An inverter hangs in a lid and plugs into the box below as the lid is lowered. Its open underside needs a closure that also guides two long pin headers into their sockets. Datum: the joint of lid and box is z = 0, origin at its centre; x rearward, z up.

- Control board: underside at z = 16.5; M3 threads behind it at x = -52 and 71, y = ±47.
- Header bars: 15.2 x 38.1 at (-69, -8) and 5.1 x 25.4 at (-49, 0), from z = -3.4 to 0.6. Pins end at z = -13.4; the wider header's lead to the inverter's DC link, 21 µF at up to 800 V.
- Sockets: 17.2 x 40.1 and 7.1 x 27.4, tops at z = -5.4.
- A memory plug, 18 x 8 at (22, 36), is changed from below.
- Opening 181.8 x 130.8. Columns fill its corners beyond x = ±81.5, y = ±56.5; at the front, beyond y = ±41.5.
- Off the box, the lid rests on two pins reaching z = -26 at x = -86.5 and on its rear edge at x = 96.5.
- Flame-retardant, insulating, about 85 °C; 10,000 a year.

Windows, shrouds and posts in one insulating piece call for moulding. PC-ABS V0 is tough enough for handling and flame-retardant.

It is a 2 mm tray with a 9 mm rim, 180 x 128, cut away round the corner columns. Four hollow posts reach the control board, and the screw heads sit up inside them, so the threads behind the board hold the guard too.

Each header passes a window with 0.15 mm of play a side over 2.6 mm of the bar's height. That keeps the long pins upright. Above that, the window flares so that the bars find it.

Below, a shroud surrounds each set of pins and ends at z = -18, 4.6 mm past their tips. It slides over the socket with 0.4 mm of play and a flared mouth, so it finds the socket before the pins do. On the bench, the tilted lid still holds the shrouds about 2 mm clear. A flat tray would not clear at the rear: its underside, at z = -2, would reach x = 89.7, where the bench lies at -26 x 6.8 / 183 = -1.0. The lid would stand on the guard, whose posts press on the control board. So the floor behind x = 78 is raised by 2 mm, to the joint, and stays 2 mm thick. That leaves 0.6 mm over the bench at the step and 1.0 mm at the rear edge. An upright wall from x = 76 to 78 joins it to the lower floor and runs into the two rear posts, which reach x = 77. The wider shroud protects the pins from knocks, but a finger still fits in. That is dangerous: the DC link can stay charged once the lid is off, with up to 6.7 J at 800 V. So the power board's designer is asked for two 470 kΩ resistors in series across the link, each for at least 400 V and 0.34 W, which bring it under 60 V in about 51 s, and the lid's designer for a label: switch off and wait two minutes before opening. The inverter must not go out without both. A third window lets the memory plug out.

CAD program (CadQuery, mm):

```python
"""Guard. Here z = 0 is the tray's underside, 2 mm below the joint of lid and box; x and y are the brief's."""

import cadquery as cq

CLEAR = {3: 3.4, 4: 4.5, 5: 5.5, 6: 6.6}
BOARD_T = 1.6
GUIDE = (86.5, 46)
GUIDE_BOSS_D = 8.6
MODULE_Z = 71.7
MODULE = (48, 56.7, 12)
POWER_Z = MODULE_Z - MODULE[2]
SPACER_L = 40
CONTROL_Z = POWER_Z - BOARD_T - SPACER_L
SPACERS = [(x, y) for x in (-52, 71) for y in (-47, 47)]
GUARD, GUARD_Z, GUARD_T, GUARD_RIM = (180, 128), -2, 2, 9
STEP_X = 78  # behind it the floor is raised by its own thickness, to clear the bench under the tilted lid
SHROUD_L, SHROUD_T, SHROUD_PLAY, BAR_PLAY, BAR_HELD = 16, 1.8, 0.4, 0.15, 3  # round the sockets, and round the headers' lower bars
POWER_PLUG = (-69, -8)
POWER_POLES = 5
POWER_PITCH = 7.62
SIGNAL_PLUG_X = -49
SIGNAL_PINS = 10
PIN_PITCH = 2.54
SOCKET_WALL = 1
MEMORY_AT = (22, 36)


def loft(*sections):
    return cq.Workplane(obj=cq.Solid.makeLoft(list(sections), True))


def cone(d0, z0, d1, z1):
    return (
        cq.Workplane("XZ")
        .polyline([(0, z0), (d0 / 2, z0), (d1 / 2, z1), (0, z1)])
        .close()
        .revolve(360, (0, 0, 0), (0, 1, 0))
    )


def guard_outline(inset, z):
    x, y = GUARD[0] / 2 - inset, GUARD[1] / 2 - inset
    # round the lid's corner columns, which are wider at the front, where they hold the two pins
    cx = x - 21 / 2
    y0 = y - (GUARD[1] - 2 * GUIDE[1] + GUIDE_BOSS_D + 4) / 2
    y1 = y - 19 / 2
    r = 4 + inset
    return (
        cq.Workplane("XY", origin=(0, 0, z))
        .moveTo(x, -y1)
        .lineTo(x, y1)
        .lineTo(cx + r, y1)
        .tangentArcPoint((cx, y1 + r), relative=False)
        .lineTo(cx, y)
        .lineTo(-cx, y)
        .lineTo(-cx, y0 + r)
        .tangentArcPoint((-cx - r, y0), relative=False)
        .lineTo(-x, y0)
        .lineTo(-x, -y0)
        .lineTo(-cx - r, -y0)
        .tangentArcPoint((-cx, -y0 - r), relative=False)
        .lineTo(-cx, -y)
        .lineTo(cx, -y)
        .lineTo(cx, -y1 - r)
        .tangentArcPoint((cx + r, -y1), relative=False)
        .close()
        .val()
    )


BARS = [(at, 2 * pitch + 2 * BAR_PLAY, poles * pitch + 2 * BAR_PLAY) for at, poles, pitch in ((POWER_PLUG, POWER_POLES, POWER_PITCH), ((SIGNAL_PLUG_X, 0), SIGNAL_PINS, PIN_PITCH))]
GUARD_WINDOWS = [*BARS, (MEMORY_AT, 19.5, 9.5)]
SHROUDS = [(at, *(size + 2 * (SOCKET_WALL + SHROUD_PLAY - BAR_PLAY) for size in sizes)) for at, *sizes in BARS]
GUARD_POST_H = CONTROL_Z - BOARD_T - GUARD_Z


def window_section(window, grow, z):
    (x, y), length, width = window
    wire = cq.Workplane("XY", origin=(x, y, z)).rect(length + 2 * grow, width + 2 * grow).val()
    return wire.fillet2D(0.3 + grow, wire.Vertices())


def guard_window(window):
    return loft(window_section(window, 0, 0), window_section(window, 0.04, BAR_HELD), window_section(window, 1.2, GUARD_RIM))


def guard_post_core():
    return cone(8.2, 0, 7, GUARD_POST_H - GUARD_T)


def behind_step(x, z):
    """A block behind x and under z, wider than the tray, with a drafted front."""
    return (
        cq.Workplane("XZ")
        .polyline([(x - 0.05, z - GUARD_T - 1), (x + 0.1, z), (GUARD[0], z), (GUARD[0], z - GUARD_T - 1)])
        .close()
        .extrude(GUARD[1], both=True)
    )


room = loft(guard_outline(GUARD_T + 0.1, GUARD_T), guard_outline(GUARD_T - 0.2, GUARD_RIM))
room = room.cut(behind_step(STEP_X - GUARD_T, 2 * GUARD_T))  # leaves the raised floor and its wall

part = loft(guard_outline(0.3, 0), guard_outline(0, GUARD_RIM)).cut(behind_step(STEP_X, GUARD_T)).cut(room)
for window in GUARD_WINDOWS:
    part = part.union(loft(window_section(window, SHROUD_T + 0.75, GUARD_T), window_section(window, SHROUD_T + 0.6, GUARD_RIM)))
    part = part.cut(guard_window(window))
for window in SHROUDS:
    part = part.union(loft(window_section(window, SHROUD_T - 0.2, -SHROUD_L), window_section(window, SHROUD_T, 0)))
    part = part.cut(loft(window_section(window, 1, -SHROUD_L), window_section(window, 0.2, 1.5 - SHROUD_L), window_section(window, 0, 0)))
for x, y in SPACERS:
    part = part.union(cone(12, GUARD_T, 10.6, GUARD_POST_H).translate((x, y, 0)))
    part = part.cut(guard_post_core().translate((x, y, 0)))
part = part.cut(cq.Workplane("XY").pushPoints(SPACERS).circle(CLEAR[3] / 2).extrude(GUARD_POST_H + 1))

result = part
```
